A 12 kg rack console slides on and off two rails that stay screwed to the rack's rear posts. Design the guide that takes one rail, on the outside of the console's side wall. Datum: the point on the wall's outer face midway between the two fixing holes.

- Wall: 2 mm steel, two 4.5 mm holes 130 mm apart along the console; the inside can be reached for nuts.
- Rail: painted steel, 21 mm high and 2 mm thick, centred on the datum's height, inner face 1.3 mm off the wall.
- The rail always reaches at least 82 mm forward of the datum. Its rear end bends outward; the bend never begins nearer than 80 mm behind.
- Room: 6 mm out from the wall; the console's underside is 12.5 mm below the datum, and nuts begin 13.5 mm above.
- Load: 60 N down, half the console's weight, while sliding.
- 4,000 a year.

The rail has to be held above, below and outside, in 6 mm of depth. A single strip with both edges curled over does this without welding: 1 mm DC01 steel, laser cut, bent into two open hems and powder coated.

The 1 mm web leaves 0.3 mm to the rail's inner face, and the lips leave the same outside, so the sleeve is 4.6 mm deep. Inside it is 23 mm high for a 21 mm rail; the round hems leave about 0.5 mm above and below the rail at its corners. Outside it is 25 mm high, which just reaches the console's underside.

It is 160 mm long, 80 mm each way, so the rail fills it at every post distance and the rail's turned end stays clear.

The two 4 mm holes take clinch studs that end flush inside, so the rail slides past them. Each lip is 7 mm, and the 11 mm gap between them lets the press reach the studs.

The part in CadQuery (millimetres):

```python
"""Rail sleeve, drawn lying on its back. The origin is the datum, x runs along its height, y along the rail and z out from the wall."""

import cadquery as cq

SIDES = (1, -1)                                   # the two ways along the rail
T = 1
FRAME_T = 2
STUD_D = 4
RAIL_PLAY = 0.3
SLEEVE_L, SLEEVE_H, SLEEVE_LIP, SLEEVE_PITCH = 160, 25, 7, 130


def holes(places, d, depth=3):
    return cq.Workplane("XY").pushPoints(places).circle(d / 2).extrude(depth)


# Two open hems take the rail
deep = FRAME_T + 2 * (T + RAIL_PLAY)
sleeve = (
    cq.Workplane("XZ", origin=(0, 0, deep / 2))
    .slot2D(SLEEVE_H, deep)
    .slot2D(SLEEVE_H - 2 * T, deep - 2 * T)
    .extrude(SLEEVE_L / 2, both=True)
)
opening = (
    cq.Workplane("XZ", origin=(0, 0, deep))
    .rect(SLEEVE_H - 2 * SLEEVE_LIP, deep)
    .extrude(SLEEVE_L / 2, both=True)
)
sleeve = sleeve.cut(opening).cut(
    holes([(0, s * SLEEVE_PITCH / 2) for s in SIDES], STUD_D)
)

result = sleeve
```
